The battery door of a toy closes with an M3 screw, which runs into a steel nut 5.5 mm across flats lying in a hexagonal pocket; the part wanted here keeps that nut from being pushed out. With the nut's axis as datum and the pocket's mouth as zero height, the pocket is 5.7 mm across flats, the nut's top lies 1.0 mm below the mouth, and the screw's end rises 0.6 mm above it. Two bosses for 2.6 mm tapping screws end level with the mouth, 11 mm to either side. Across that line a wall stands 9.5 mm away on one side and a circuit board 7.5 mm on the other. An adult may push with 30 N on the screwdriver before the thread catches. Yearly need: 100,000.

A push on the screw lifts the nut, so this is a small beam loaded in the middle and held at both ends. At 30 N over 22 mm the moment is 30 × 22 / 4 = 165 N·mm.

I mould it in ABS as a plain bar, 9 mm wide and 2.5 mm thick, with round ends. At the 3.4 mm centre hole, which lets the screw's end through, the stress is about 28 MPa, against about 40 for ABS. At 1.6 mm thick it would pass 50 MPa and fail.

A round nub, 5.5 mm across, reaches 0.9 mm down into the pocket and stops 0.1 mm above the nut. The nut therefore can't rise and turn out of its hexagon, yet isn't jammed and can find the screw. Two 2.8 mm holes take the screws. The bar is symmetrical end for end, so either end may go to either boss.

The model, in CadQuery:

```python
"""Nut retainer."""

import math
import cadquery as cq

RIB_DRAFT = 0.6
CLEAR = 2.8
NUT_AF = 5.5
RETAINER_T = 2.5
RETAINER_W = 9
RETAINER_SPAN = 22


def tan(degrees):
    return math.tan(math.radians(degrees))


def post(d, root, tip):
    """A drafted round post, d across at its tip."""
    root_r = d / 2 + abs(tip - root) * tan(RIB_DRAFT)
    return (
        cq.Workplane("XZ")
        .polyline([(0, root), (root_r, root), (d / 2, tip), (0, tip)])
        .close()
        .revolve(360, (0, 0, 0), (0, 1, 0))
    )


retainer = (
    cq.Workplane("XY")
    .slot2D(RETAINER_SPAN + RETAINER_W, RETAINER_W)
    .extrude(RETAINER_T)
    .union(post(NUT_AF, 0, -0.9))
    .faces(">Z")
    .workplane(origin=(0, 0, RETAINER_T))
    .hole(3.4)
    .rarray(RETAINER_SPAN, 1, 2, 1)
    .hole(CLEAR)
)

result = retainer
```
